Four seed-metering wheels on one side of a drone turn together on this shaft. Distances are from its inner end.

A coupling with an 8 mm bore covers the first 12 mm; its M4 set screw bears at 7 mm. The wheels, each 18.7 mm wide, have their middles at 32, 282, 532 and 782 mm. Their bores will follow whatever section you choose. A ball bearing with an 8 mm bore, 5 mm wide, stands beside each wheel, and its far face is 14.9 mm from the wheel's middle.

All wheels must turn in step. For service the shaft slides out of the coupling, and wheels and bearings thread on from the outer end. The gearmotor gives 3 N·m at most, at up to 100 r/min. Wet seed and dust. 100 a year.

Everything threads on from one end, so the section must be the same all along: no shoulders, keys or cross pins. A round bar with one flat does that. The flat drives all four wheels at the same angle, and gives the coupling's set screw a seat.

Ground bar of 7.938 mm slides in the 8 mm bearings with 0.06 mm to spare and needs no further finishing on the round. The flat lies 2.5 mm from the axis, so it takes off about 1.5 mm. That drives well and still leaves most of the circle to sit in the bearings.

At 3 N·m the full round would see about 31 MPa of shear. The flat raises that, but it stays far below what the steel bears.

I choose 303 stainless because it mills cleanly and resists wet seed. The bar is sawn to 800 mm, which passes the last bearing, and milled along its whole length.

The model, in CadQuery:

```python
"""Meter shaft."""

import cadquery as cq

METER_SHAFT_D, METER_SHAFT_FLAT, METER_SHAFT_X = 7.938, 2.5, (93, 893)  # ground 5/16 inch bar


def flatted(d, flat, length):
    """A round bar with one flat, toward +y."""
    bar = cq.Workplane("XY").circle(d / 2).extrude(length)
    waste = cq.Workplane("XY").center(0, flat + d / 2).rect(d, d).extrude(length)
    return bar.cut(waste)


result = flatted(METER_SHAFT_D, METER_SHAFT_FLAT, METER_SHAFT_X[1] - METER_SHAFT_X[0])
```
